This vessel holds a liquid sample while it is heated under a crimped cap and its vapour is drawn off by needle. Heights are from the pocket floor it stands on.

- Rim at 75.5 mm, with a flat sealing ring at least 1 mm wide for a 20 x 3 mm septum
- Bead 20 mm across, its lower edge at 71.9 mm; the cap's skirt folds under it
- Neck 16.5 mm at most, straight for 3 mm below the bead
- Bore 12.6 mm, entered by pipette tips
- Pockets 23 to 24 mm wide
- Brimful volume at least 20 mL; mass 17 g at most
- 3 bar inside in use, 9 bar without bursting
- Filled three quarters at most; a pressure-release crimp cap, opening at 3.1 bar, is required when heated capped above 120 °C with water or 95 °C with ethanol, and whenever heated capped with any other solvent
- Crimping force up to 200 N
- -18 to 180 °C, solvents, and a 100 K chill from the autoclave
- Contents visible, nothing leached
- Drains when inverted; stands empty on a 10 degree slope
- 2,000,000 a year

Solvents, visible contents and the 100 K chill point to borosilicate glass. I form it from 22.5 x 1.2 mm drawn tube, which clears a 23 mm pocket and holds about 21 mL at 15.2 g. The neck and bead are rolled round a plug, so everything is a revolved shape with a straight bore.

The flat floor is the weak place under pressure. A 2 mm inside heel radius cuts its span to 8.05 mm radius, so 9 bar gives 0.75 x 0.9 x (8.05 / 1.2)² = 30 MPa, against about 50 MPa assumed for sound glass. The centre is raised 0.6 mm, so the vial stands on a ring and does not rock.

A 45 degree shoulder drains and leaves 3.7 mm of straight neck. The neck is 16.2 mm, to allow for forming scatter. A 40 degree bevel narrows the rim to a 1.2 mm flat, which concentrates the crimp force on the septum. The bead's underside slopes at 30 degrees to anchor the skirt.

The model, in FreeCAD:

```python
"""Vial."""

import FreeCAD as App
import Part
from FreeCAD import Vector
from math import radians, sin, tan

HEIGHT = 75.5
BODY_D = 22.5
WALL = 1.2
HEEL_R = 2.5
FLOOR_R = 2  # inside the heel, where pressure bends the glass most
BASE_T = WALL  # parted in the flame, the floor is no thicker than the tube
PUNT_D = 13
PUNT_RISE = 0.6
PUNT_R = 8
SHOULDER_Z = 62  # where its cone meets the body
SHOULDER_ANGLE = 45  # from the level
SHOULDER_R = 3.5
NECK_R = 3
BEAD_D = 20
BEAD_H = 3.6
BEAD_R = 1
NECK_D = 16.2  # 16.5 at most, with the scatter of forming
BORE_D = 12.6  # entered by pipette tips
SEAT_D = 16.8  # outer edge of the flat on which the septum seals
BEVEL_ANGLE = 40
UNDER_ANGLE = 30  # the cap's skirt is folded against this slope
LEAD_IN = 0.5
EDGE_R = 0.5  # fire-polished edges


def rise(inner_d, outer_d, angle):
    """Height of a cone between two diameters."""
    return (outer_d - inner_d) / 2 * tan(radians(angle))


BEAD_Z = HEIGHT - BEAD_H
ROOM_D = BODY_D - 2 * WALL
ROOM_Z = SHOULDER_Z - WALL * tan(radians(SHOULDER_ANGLE / 2))
OUTSIDE = [
    (0, PUNT_RISE),
    (PUNT_D / 4, PUNT_RISE, PUNT_R),
    (PUNT_D / 2, 0, PUNT_R),
    (BODY_D / 2, 0, HEEL_R),
    (BODY_D / 2, SHOULDER_Z, SHOULDER_R),
    (NECK_D / 2, SHOULDER_Z + rise(NECK_D, BODY_D, SHOULDER_ANGLE), NECK_R),
    (NECK_D / 2, BEAD_Z - rise(NECK_D, BEAD_D, UNDER_ANGLE), WALL),
    (BEAD_D / 2, BEAD_Z, BEAD_R),
    (BEAD_D / 2, HEIGHT - rise(SEAT_D, BEAD_D, BEVEL_ANGLE), BEAD_R),
    (SEAT_D / 2, HEIGHT, EDGE_R),
]
INSIDE = [
    (0, BASE_T + PUNT_RISE),
    (PUNT_D / 4, BASE_T + PUNT_RISE, PUNT_R),
    (PUNT_D / 2, BASE_T, PUNT_R),
    (ROOM_D / 2, BASE_T, FLOOR_R),
    (ROOM_D / 2, ROOM_Z, SHOULDER_R - WALL),
    (BORE_D / 2, ROOM_Z + rise(BORE_D, ROOM_D, SHOULDER_ANGLE), NECK_R + WALL),
    (BORE_D / 2, HEIGHT - LEAD_IN, EDGE_R),
    (BORE_D / 2 + LEAD_IN, HEIGHT, EDGE_R),
]

corners = OUTSIDE + INSIDE[::-1]
points = [Vector(corner[0], 0, corner[1]) for corner in corners]
edges = []
end = points[0]
for i in range(1, len(corners) - 1):
    point = points[i]
    radius = corners[i][2]
    back = (points[i - 1] - point).normalize()
    ahead = (points[i + 1] - point).normalize()
    half_angle = back.getAngle(ahead) / 2
    setback = radius / tan(half_angle)
    start = point + back * setback
    middle = point + (back + ahead).normalize() * (radius / sin(half_angle) - radius)
    edges.append(Part.LineSegment(end, start).toShape())
    end = point + ahead * setback
    edges.append(Part.Arc(start, middle, end).toShape())
edges.append(Part.LineSegment(end, points[-1]).toShape())
edges.append(Part.LineSegment(points[-1], points[0]).toShape())

section = Part.Face(Part.Wire(edges))
vial = section.revolve(Vector(0, 0, 0), Vector(0, 0, 1), 360)

result = vial
Part.show(result)
```
